The left end truck of a cutting gantry is a welded box on two wheels. Design its long wall on the table side. Datum: the truck's front end and its top face; sizes run back and down.

- Truck length 1,705. The rail's top is 348 down.
- Welded to its outer-facing side: an 18 mm top plate, flush with the top; 12 mm cross plates starting at 0, 278, 1,415 and 1,693 back; a 15 mm drive shelf, 985 to 1,270 back, top face 280 down.
- On the table side, an 80 mm square striker is welded at 1,421 back, from 208 down. A buffer pushes it lengthwise, 418 down, with up to 15 kN.
- A console side sheet is held by M6 screws at 53, 208 and 363 back, 100 down, and at 53 and 363 back, 10 down.
- The drive's gearmotor, about 150 mm square and 380 long, must come out through this wall.
- Vertical shear at the drive: 3 kN.
- 20 a year.

The wall is one web of the truck's box, with a way out for the gearmotor. It is laser cut from 12 mm S235, so that it welds well to the 12 mm cross plates and takes M6 threads directly.

It is 1,705 x 325 mm, and its lower edge stays 23 mm above the rail's top. The window is 340 x 222 mm, from 965 to 1,305 back, with one upper corner cut off. It spans the whole drive shelf, and its sill stands 23 mm above the shelf, leaving that weld whole.

Below the window 68 mm of web remains. If this strip alone took the 3 kN, it would bend with 3,000 x 170 = 510 N m, or 55 MPa.

The striker sits in line with a cross plate, which stiffens the wall where the push, 40 mm off its face, would bend it. Five M6 threads hold the console; two spare M6 holes lie low, ahead of the middle.

The part in FreeCAD (millimetres):

```python
"""Left inner wall."""

import FreeCAD as App
import Part
from FreeCAD import Vector

EDGE_BREAK = 0.3  # ground by hand on cut sheet and sawn bar that is too big to tumble


def row(count, pitch, middle=0):
    """Evenly spaced places about a middle."""
    return [middle + (k - (count - 1) / 2) * pitch for k in range(count)]


TRUCK_LOW = 230
TRUCK_TOP = 555
TRUCK_REAR = 1280
TRUCK_FRONT = -425
TRUCK_WALL = 12
TRUCK_WINDOW = (540, 880, 298, 520)
CONSOLE_SIDE_SCREWS = [(y, 455) for y in row(3, 155, -217)] + [(y, 545) for y in row(2, 310, -217)]
TRUCK_PLUGS = [(y, 314) for y in row(2, 32, 50)]  # spare tapped holes, shut by screws


def outline(*points):
    """A polygon."""
    corners = [Vector(y, z, 0) for y, z in points]
    return Part.Face(Part.makePolygon(corners + corners[:1]))


def holes(points, d):
    """Round holes."""
    return [Part.makeCylinder(d / 2, TRUCK_WALL + 2, Vector(y, z, -1)) for y, z in points]


def cut_edges(sheet):
    """The edges of a flat sheet's two sides, without small holes."""
    return [e for e in sheet.Edges if isinstance(e.Curve, Part.Line) and e.BoundBox.ZLength < 0.01]


def truck_wall(window, tapped_holes):
    """Drawn in (y, z): y runs back, z up from the floor. The left truck's front end is at y = -425, its top face at z = 555."""
    y0, y1, z0, z1 = window
    wall = Part.makeBox(TRUCK_REAR - TRUCK_FRONT, TRUCK_TOP - TRUCK_LOW, TRUCK_WALL,
                        Vector(TRUCK_FRONT, TRUCK_LOW, 0))
    opening = outline((y0, z0), (y1, z0), (y1, z1), (y0 + 60, z1), (y0, z1 - 45))
    wall = wall.cut(opening.extrude(Vector(0, 0, TRUCK_WALL)))
    return wall.cut(Part.makeCompound(holes(tapped_holes, 6)))


wall = truck_wall(TRUCK_WINDOW, CONSOLE_SIDE_SCREWS + TRUCK_PLUGS)
result = wall.makeChamfer(EDGE_BREAK, cut_edges(wall))
Part.show(result)
```
